Fitters level this robot's safety scanners with a small hexagon key, through an opening in the corner of the body. Please design its cover.

The body's wall is 2 mm sheet. At this corner an end facet meets the long side through a 72° turn of 90 mm outside radius. The opening is 52 mm high and open at the wall's lower edge. It begins 150 mm along the facet from the facet's front crease, 45 mm before the curve, and ends 19 mm past the curve on the side.

Behind each end of the opening stands a welded tab, flush with the wall's inner face. Each has two M3 threads, one above the other, 30 mm apart and centred 26 mm above the lower edge, 6.5 mm in from the opening's end.

The cover must lie flush, since carts brush past, and come off a few times a year. Two corners per robot have one: 300 pieces a year.

To lie flush on tabs that touch the wall's inner face, the cover must be as thick as the wall: 2 mm. I use DC01, so it takes the same powder coat as the body.

It is a strip about 176 mm long, laser-cut with its holes, countersunk while it is flat, and then rolled to the 90 mm corner. Short straight ends remain on the facet and the side; they lie flat on the tabs.

A seam of 0.7 mm is left at both ends and along the top. That takes up the coating and the error of a rolled part, and is too narrow to catch a sleeve. The lower edge is level with the wall's.

Four 3.4 mm holes take M3 screws. For a few openings a year, screws are enough, and a hinge would stand out from the curve. In plain holes even low button heads would stand 1.65 mm out of the face, where carts brush past. So each hole has a 90° countersink, 6.7 mm wide and so 1.65 mm deep, for countersunk M3 screws.

The model, in CadQuery:

```python
"""Scanner hatch. x and y are measured from the robot's middle, with its front towards -x, and z from the wall's lower edge."""

import math
import cadquery as cq

LENGTH, WIDTH = 1300, 920
NOSE, SWEEP = 424, 18  # flat middle of each end, and the angle of the facets beside it
CORNER_R = 90
SKIN, SEAM = 2, 0.7  # body sheet, and the gap round let-in panels
CORNER_X = LENGTH / 2 - (WIDTH - NOSE) / 2 * math.tan(math.radians(SWEEP))
CORNER_HALF = (90 - SWEEP) / 2
HATCH_H, HATCH_ENDS = 52, (150, -485)
PANEL_EDGE, PANEL_SCREW_PITCH, PANEL_SINK = 6.5, 30, 6.7  # the screws are countersunk, so that carts can't catch on their heads
CLEAR = {3: 3.4, 4: 4.5, 5: 5.5, 6: 6.6, 8: 9, 10: 11, 12: 13.5}
SIDE_FACE = cq.Plane.named("XZ", origin=(0, -WIDTH / 2, 0))
FACET = cq.Plane(
    origin=(-LENGTH / 2, -NOSE / 2, 0),
    xDir=(math.sin(math.radians(SWEEP)), -math.cos(math.radians(SWEEP)), 0),
    normal=(-math.cos(math.radians(SWEEP)), -math.sin(math.radians(SWEEP)), 0),
)
HATCH_SCREWS = [(FACET, HATCH_ENDS[0] + PANEL_EDGE), (SIDE_FACE, HATCH_ENDS[1] - PANEL_EDGE)]


def on_facet(along, depth=0):
    """The x and y of a point along the facet, at a depth below its outer face."""
    p = FACET.toWorldCoords((along, 0, -depth))
    return p.x, p.y


# The corner's bend runs from bend_start along the facet to bend_end on the side
tangent = CORNER_R * math.tan(math.radians(CORNER_HALF))
bend_start = (WIDTH - NOSE) / 2 / math.cos(math.radians(SWEEP)) - tangent
bend_end = -CORNER_X + tangent
start, end = HATCH_ENDS[0] + SEAM, HATCH_ENDS[1] - SEAM

hatch = (
    cq.Workplane("XY")
    .moveTo(*on_facet(start))
    .lineTo(*on_facet(bend_start))
    .tangentArcPoint((bend_end, -WIDTH / 2), relative=False)
    .lineTo(end, -WIDTH / 2)
    .lineTo(end, SKIN - WIDTH / 2)
    .lineTo(bend_end, SKIN - WIDTH / 2)
    .tangentArcPoint(on_facet(bend_start, SKIN), relative=False)
    .lineTo(*on_facet(start, SKIN))
    .close()
    .extrude(HATCH_H - SEAM)
)
for face, along in HATCH_SCREWS:
    hatch = (
        hatch.copyWorkplane(cq.Workplane(face))
        .center(along, HATCH_H / 2)
        .rarray(1, PANEL_SCREW_PITCH, 1, 2)
        .cskHole(CLEAR[3], PANEL_SINK, 90, depth=SKIN)
    )

result = hatch
```
